Belts run along both outer sides of a robot's forearm and need a guard against spatter, dust and fingers. Datum: centre of the flat side face, x toward the wrist.

- Face: 360 × 100 with full round ends.
- M4 threads, 10.5 mm deep, at x = −95, −35, 25, 85 with y = ±44.5, and at (±164.1, ±28.6). Both sides have this pattern.
- A 1 mm gasket, 0.85 when squeezed, lies between.
- Inside: pulleys of Ø26 at x = 130 and at x = −116 or −44, reaching 25.2 mm off the face. Motor plates reach y = ±36.
- Screw heads must not catch the torch cable that passes outside.
- It is removed whenever a belt is tensioned.
- 800 a year, two on each robot.

The guard is a long shallow tray with twelve screw bosses. Sand casting in A356 forms tray and bosses together. Pressed sheet would need a drawing tool and separate bosses.

It is 31 mm high with a 3.5 mm roof. On its gasket the roof's inside lies 28.3 mm off the face, so the pulleys run with 3 mm to spare. The walls are 5.6 mm with 1.5° of draft, and the outer edge is rounded to 5 mm.

The heads sit in 8 mm counterbores, 22 mm above the rim. They lie 5 mm below the roof, where the cable cannot catch them, and an M4 × 30 still gets 7 mm of thread. With the outside flush with the forearm's face, only 0.9 mm of wall would be left between each counterbore and the outside, and a sand casting can be 1 mm out, so some would break through and leave a sharp edge. The outside therefore stands 1.5 mm past the face all round; that leaves 2.4 mm, and 1.4 mm in the worst casting. The bosses are about 13 mm thick and stay 2 mm clear of the motor plates. The pattern is symmetrical about the long axis, so one casting fits both sides.

CAD program (CadQuery, mm):

```python
"""Side cover. The origin is the middle of its rim, which lies on the gasket, 0.85 mm off the brief's datum; z points away from the forearm."""

import math
import cadquery as cq

CLEAR = {4: 4.5}  # clearance holes
STOCK, DRAFT = 3, 1.5  # castings: machining stock; degrees
EDGE_BREAK = 0.4


def polar(r, degrees):
    return r * math.cos(math.radians(degrees)), r * math.sin(math.radians(degrees))


def stadium(run, r, z):
    return cq.Workplane("XY", origin=(0, 0, z)).slot2D(run + 2 * r, 2 * r)


FORE_L = 660
FORK_R = 50
FORK_REAR = 400
H, WALL, OUT, ROOF, EDGE, SEAT, BOSS = 31, 4, 1.5, 3.5, 5, 22, 6.5  # the wall reaches this far inside the edge of the forearm's face, and "out" past it, for metal outside the counterbores
SIDE_RUN = FORE_L - FORK_REAR
SIDE_SCREW_R = 44.5
END_X, END_Y = polar(SIDE_SCREW_R, 40)
SIDE_SCREWS = [
    *((x, j * SIDE_SCREW_R) for x in range(-95, 86, 60) for j in (-1, 1)),
    *((i * (SIDE_RUN / 2 + END_X), j * END_Y) for i in (-1, 1) for j in (-1, 1)),
]
SINK_D = 8


def side_cover_outside():
    return (
        stadium(SIDE_RUN, FORK_R + OUT + 0.1, -STOCK)
        .extrude(H + STOCK, taper=DRAFT)
        .faces(">Z")
        .edges()
        .fillet(EDGE)
    )


def side_cover_core():
    core = (
        stadium(SIDE_RUN, FORK_R - WALL, -STOCK)
        .extrude(H - ROOF + STOCK, taper=DRAFT)
        .faces(">Z")
        .edges()
        .fillet(3)
    )
    boss = cq.Solid.makeCone(BOSS - 0.7, BOSS, H + STOCK, pnt=cq.Vector(0, 0, -STOCK))
    bosses = cq.Workplane("XY").pushPoints(SIDE_SCREWS).eachpoint(lambda loc: boss.moved(loc))
    return core.cut(bosses)


cover = side_cover_outside().cut(side_cover_core())

# the rim is machined and its outline broken
cover = cover.cut(cq.Workplane("XY").box(1000, 1000, 20, centered=(True, True, False)).translate((0, 0, -20)))
rim = cover.faces("<Z").val().outerWire()
cover = cover.newObject(rim.Edges()).chamfer(EDGE_BREAK)

# counterbored screw holes
holes = cq.Workplane("XY", origin=(0, 0, -1)).pushPoints(SIDE_SCREWS).circle(CLEAR[4] / 2).extrude(SEAT + 2)
sinks = cq.Workplane("XY", origin=(0, 0, SEAT)).pushPoints(SIDE_SCREWS).circle(SINK_D / 2).extrude(H - SEAT + 1)
cover = cover.cut(holes).cut(sinks)

# the mouths run over the top face and down its rounded edge
mouths = cover.edges().filter(
    lambda e: e.geomType() != "LINE" and e.Center().z > H - 1 and e.Length() < math.pi * SINK_D + 0.5
)
result = mouths.chamfer(EDGE_BREAK).clean()
```
